Under the fan of a window cleaning robot lies a vacuum chamber at 2.8 kPa below the room, and this piece closes it. Heights are from the glass, positions from the fan's axis.

The chamber's wall ends at z = 30.6 under a 2 mm foam gasket. Its plan joins a 70 mm circle and a 54 x 108 mm rectangle, cut back to 28.9 mm from the wheel axes at y = ±73.75 and round the screws at y = ±41. Six 6 mm bosses end at z = 32, at radius 41 and 25, 90, 155, 205, 270 and 335°.

Above turns an impeller 62 mm across; its 27.4 mm eye starts at z = 35. The fan's housing lands at z = 47 on three screws, at radius 41 and 0, 120 and 240°. A sensor tube of 3 mm bore comes down to z = 42 at (-14, 44). Damp air; 50,000 a year.

The vacuum presses on about 5,600 mm², so the load is 5,600 x 0.0028 = 16 N. A 2 mm ABS plate on six screws carries that. Injection moulding adds the inlet, bosses and tube stem in one shot.

The plate rests on the bosses at z = 32, which squeezes the gasket from 2 to 1.4 mm however hard the screws are driven. Two shallow cups fit over opposite bosses and centre the plate, since the inlet must run close to the impeller.

The inlet has a flared mouth, 26 mm narrowing to 24, and a lip 26.4 mm across outside. The lip reaches 1.6 mm into the impeller's eye with a gap of 0.5 mm, so little air leaks back.

Three bosses, 13 mm tall, carry the fan's housing. The tube pushes onto a 3.2 mm stem and stops on a shoulder at z = 42; a hole through the stem brings the chamber's pressure to the sensor.

CAD program (CadQuery, mm):

```python
"""Chamber cover."""

import math
import cadquery as cq

DRAFT = 0.7  # degrees, on bosses, ribs and cases
LEAN = math.tan(math.radians(DRAFT))
WALL = 2.0
BOSS_D, PILOT_D, CLEAR_D = 6.2, 2.3, 3.2  # for 2.9 thread-forming screws
LEAD_IN = 0.3
WHEEL_Y = 73.75  # each wheel's axis from the middle
CHAMBER_W, CHAMBER_L, CHAMBER_END_R = 54, 108, 28.9
CHAMBER_BAY_R = 4.6  # the wall goes round the two end screws, so that none lies inside the gasket
COVER_Z = 32
COVER_SCREW_R, COVER_SCREW_ANGLES = 41, (25, 90, 155, 205, 270, 335)
INLET_D = 24
SHROUD_Z = 36.6
HOUSING_R = 38
HOUSING_Z = 47
FAN_SCREW_ANGLES = (0, 120, 240)
TAP_AT = (-14, 44)
TAP_D = 3.2
TAP_SHOULDER_Z = 42
TAP_TOP_Z = 47


def polar(r, angle):
    return (r * math.cos(math.radians(angle)), r * math.sin(math.radians(angle)))


def post(at, d, z0, z1):
    """A round boss or core: d across at z0, drafted toward z1."""
    high = abs(z1 - z0)
    return cq.Solid.makeCone(d / 2, d / 2 - high * LEAN, high, cq.Vector(*at, z0), cq.Vector(0, 0, z1 - z0))


def lead_in(at, d, z0, z1):
    return cq.Solid.makeCone(
        d / 2 + LEAD_IN, d / 2 - LEAD_IN, 2 * LEAD_IN, cq.Vector(*at, z0), cq.Vector(0, 0, z1 - z0)
    )


def turned(corners, at=(0, 0)):
    """A section through (x, z) corners, turned about the upright axis at a point."""
    return cq.Workplane("XZ", origin=(*at, 0)).polyline(corners).close().revolve(360, (0, 0, 0), (0, 1, 0))


def nozzle(at, z0, z1):
    """A stem for the pressure tube, from its root at z0 to its pointed tip."""
    r, cone_z = TAP_D / 2, z1 - math.copysign(1.2, z1 - z0)
    return turned([(0, z0), (r + 0.05, z0), (r, cone_z), (r - 0.45, z1), (0, z1)], at)


COVER_SCREWS = [polar(COVER_SCREW_R, a) for a in COVER_SCREW_ANGLES]
FAN_SCREWS = [polar(COVER_SCREW_R, a) for a in FAN_SCREW_ANGLES]


def chamber_arms(grow):
    """The vacuum chamber's arms, one toward each wheel, as a plate."""
    wheels = [(0, WHEEL_Y), (0, -WHEEL_Y)]
    bay_d = 2 * (CHAMBER_BAY_R - grow)
    bay_l = 2 * (WHEEL_Y - COVER_SCREW_R) + bay_d
    return (
        base.rect(CHAMBER_W + 2 * grow, CHAMBER_L + 2 * grow)
        .extrude(WALL)
        .cut(base.pushPoints(wheels).circle(CHAMBER_END_R - grow).extrude(WALL))
        .cut(base.pushPoints(wheels).slot2D(bay_l, bay_d, 90).extrude(WALL))
    )


top = COVER_Z + WALL
base = cq.Workplane("XY", origin=(0, 0, COVER_Z))

cover = (
    chamber_arms(1)
    .union(base.circle(HOUSING_R + 0.5).extrude(WALL))
    .union(base.pushPoints(COVER_SCREWS + FAN_SCREWS).circle(4.6).extrude(WALL))
    .cut(base.pushPoints(COVER_SCREWS).circle(CLEAR_D / 2).extrude(WALL))
)

for at in COVER_SCREWS[::3]:  # two cups locate it on the chassis' bosses
    cover = cover.union(base.moveTo(*at).circle(BOSS_D / 2 + 1.1).circle(BOSS_D / 2).extrude(-1.2))

cover = cover.union(cq.Workplane(obj=post((0, 0), INLET_D + 2.4, top, SHROUD_Z)))
for at in FAN_SCREWS:
    cover = cover.union(cq.Workplane(obj=post(at, BOSS_D, top, HOUSING_Z)))
cover = cover.union(cq.Workplane(obj=post(TAP_AT, TAP_D + 2.2, top, TAP_SHOULDER_Z)))
cover = cover.union(nozzle(TAP_AT, TAP_SHOULDER_Z, TAP_TOP_Z))

cover = cover.cut(
    turned(
        [
            (0, COVER_Z),
            (INLET_D / 2 + 1, COVER_Z),
            (INLET_D / 2, COVER_Z + 1),
            (INLET_D / 2 - 0.1, SHROUD_Z),
            (0, SHROUD_Z),
        ]
    )
)

# drafted pilot holes, PILOT_D across half way down
mouth = PILOT_D + (HOUSING_Z - top) * LEAN
for at in FAN_SCREWS:
    cover = cover.cut(cq.Workplane(obj=post(at, mouth, HOUSING_Z, top)))
    cover = cover.cut(cq.Workplane(obj=lead_in(at, mouth, HOUSING_Z, top)))

cover = cover.cut(cq.Workplane(obj=post(TAP_AT, 2, COVER_Z, TAP_SHOULDER_Z - 1)))
cover = cover.cut(cq.Workplane(obj=post(TAP_AT, 1.4, TAP_SHOULDER_Z - 1, TAP_TOP_Z)))

result = cover
```
